Under a drone's nose a spray head, 0.9 kg with its full can, hangs on four rubber dampers. This part joins the dampers to the head's twist-lock socket.

Datum in mm: the socket's axis, y forward, z 0 at the lower ends of the rear dampers.
- Rear dampers: M3 at (±43,-49), z 0. Front dampers: M3 at (±68,74), z -36. All four stand on this part and are screwed from below.
- Socket: ⌀50, hung below within 5 of z 0, M3 screws from above at (±12,±12). Its leads pass through the middle.
- The head's box, 62 wide, lies below, with its top at z -31.
- The drone's belly is at z 16.
- Load case: a 5 g landing.
- Outdoors, -20 to 50 °C. 50 a year.

The front dampers end 36 mm lower than the rear ones, so a flat plate won't do. Bent sheet makes the step without a die, and 5052 aluminium takes a 3 mm inside radius at 3 mm thickness.

The socket hangs from a flat panel with a 16 mm hole for its leads. Two 12 mm wide arms reach back to the rear dampers. In front, two struts go down at 49° and bend level again at the damper eyes. They spread from 27 to 68 mm off centre on the way, since straight ones would run into the 62 mm wide box.

In a 5 g landing each damper carries 0.9 × 9.81 × 5 / 4 = 11 N. About 56 mm away, where a strut turns outward just past the bend, its true width is 7 mm. That gives roughly 59 MPa, a third of the sheet's yield.

CAD program (FreeCAD, mm):

```python
"""Damper plate. Its origin is on the socket's axis at the flat panel's underside, 3 mm below the datum's z 0; y is forward."""

import math
import FreeCAD as App
import Part
from FreeCAD import Vector

PLAN = [(34, -131), (62, -100), (65, -60), (65, 100), (40, 120)]     # half outline of the drone's hull, nose to tail; here the nose points to -y
NOSE_Y = PLAN[0][1]
BELLY_Z = -26
SHEET_T, BEND_R, BEND_K, BRACKET_SLOPE, STRUT_W = 3, 3, 0.38, 49, 9
BRACKET_Z = 12
TIP_X = 68
TIP_Z = -62
TIP_REACH = 8
DAMPER_H, REAR_DAMPER = 16, (43, -76)
GIMBAL_Y = -125
GIMBAL_SCREWS = [(x, y) for x in (-12, 12) for y in (-12, 12)]
sin, cos = (lambda a, f=f: f(math.radians(a)) for f in (math.sin, math.cos))


def sheet(edges):
    return Part.Face(Part.Wire(edges)).extrude(Vector(0, 0, SHEET_T))


def hole(x, y, r=1.7):
    return Part.makeCylinder(r, SHEET_T, Vector(x, y, 0))


SIDES = (1, -1)
PLATE_Z = BELLY_Z - DAMPER_H - SHEET_T
BRACKET_TAB = 6
BRACKET_RUN = ((BRACKET_Z - TIP_Z) - BRACKET_TAB - (BEND_R + SHEET_T)) / sin(BRACKET_SLOPE)
TIP_Y = NOSE_Y - (BEND_R + SHEET_T) - BRACKET_RUN * cos(BRACKET_SLOPE) - TIP_REACH
PLATE_RUN = (PLATE_Z - (TIP_Z - DAMPER_H - SHEET_T) - (2 * BEND_R + SHEET_T) * (1 - cos(BRACKET_SLOPE))) / sin(BRACKET_SLOPE)
PLATE_FLAT = GIMBAL_Y - TIP_Y - TIP_REACH - PLATE_RUN * cos(BRACKET_SLOPE) - (2 * BEND_R + SHEET_T) * sin(BRACKET_SLOPE)


def allowance(angle):
    return math.radians(abs(angle)) * (BEND_R + BEND_K * SHEET_T)


def bend_list(start, run, first, second):
    """Two bends with a straight run between them: (where it starts in the flat, angle)."""
    return [(start, first), (start + allowance(first) + run, second)]


PLATE_BENDS = bend_list(PLATE_FLAT, PLATE_RUN, -BRACKET_SLOPE, BRACKET_SLOPE)


def struts(bends, root_x):
    """Two struts that spread between the bends and end in the dampers' eyes."""
    (s0, a0), (s1, a1) = bends
    top, eye, w = s0 + allowance(a0) + 2, s1 + allowance(a1) + TIP_REACH, STRUT_W / 2 + 0.6
    neck = eye - math.sqrt(6.5**2 - w**2)     # where the strut's sides meet the eye's rim
    path = [(root_x, s0 - 6), (root_x, top), (TIP_X, s1 - 2), (TIP_X, neck)]
    solids = []
    for side in SIDES:
        points = [Vector(side * (x + w), y, 0) for x, y in path[::-1]]
        points += [Vector(side * (x - w), y, 0) for x, y in path]
        rim = Part.Arc(points[-1], Vector(side * TIP_X, eye + 6.5, 0), points[0]).toShape()
        solids.append(sheet(Part.makePolygon(points).Edges + [rim]).cut(hole(side * TIP_X, eye)))
    return solids


def slot(a, b, width):
    """A slot between the centres a and b of its round ends."""
    along = (b - a).normalize() * (width / 2)
    across = Vector(-along.y, along.x, 0)
    return sheet([
        Part.LineSegment(a + across, b + across).toShape(),
        Part.Arc(b + across, b + along, b - across).toShape(),
        Part.LineSegment(b - across, a - across).toShape(),
        Part.Arc(a - across, a - along, a + across).toShape(),
    ])


def damper_plate_flat():
    root_x, rear = 27, (REAR_DAMPER[0], GIMBAL_Y - REAR_DAMPER[1])
    width = 2 * root_x + STRUT_W + 1.2
    plate = Part.makeBox(width, PLATE_FLAT - 4 + 22, SHEET_T, Vector(-width / 2, -22, 0))
    arms = struts(PLATE_BENDS, root_x)
    holes = [hole(x, y) for x, y in GIMBAL_SCREWS] + [hole(0, 0, 8)]
    for side in SIDES:
        damper = Vector(side * rear[0], rear[1], 0)
        arms.append(slot(damper, damper + Vector(-side * 20, 34, 0), 12))
        holes.append(hole(damper.x, damper.y))
    return plate.multiFuse(arms).removeSplitter().cut(Part.makeCompound(holes))


def fold(flat, bends):
    """Joins the flat's panels and bends, each where the brake leaves it."""
    place, start = App.Placement(), -200
    pieces = []

    def panel(y0, y1):
        return flat.common(Part.makeBox(400, y1 - y0, 3 * SHEET_T, Vector(-200, y0, -SHEET_T))).Solids

    for s, angle in [*bends, (300, 0)]:
        for solid in panel(start, s):
            pieces.append(solid.transformed(place.toMatrix()))
        if angle:
            centre, start = SHEET_T + BEND_R if angle > 0 else -BEND_R, s + allowance(angle)
            for solid in panel(s, start):
                xs = [v.X for v in solid.Vertexes]
                x0, x1 = min(xs), max(xs)
                strip = Part.Face(Part.makePolygon([
                    Vector(x0, s, 0), Vector(x1, s, 0), Vector(x1, s, SHEET_T), Vector(x0, s, SHEET_T), Vector(x0, s, 0)]))
                bend = strip.revolve(Vector(0, s, centre), Vector(math.copysign(1, angle), 0, 0), abs(angle))
                pieces.append(bend.transformed(place.toMatrix()))
            turn = App.Placement(Vector(0, s, centre), App.Rotation(Vector(1, 0, 0), angle))
            place = place * turn * App.Placement(Vector(0, -start, -centre), App.Rotation())
    return pieces[0].multiFuse(pieces[1:]).removeSplitter()


flat = damper_plate_flat()
result = fold(flat, PLATE_BENDS)
Part.show(result)
```
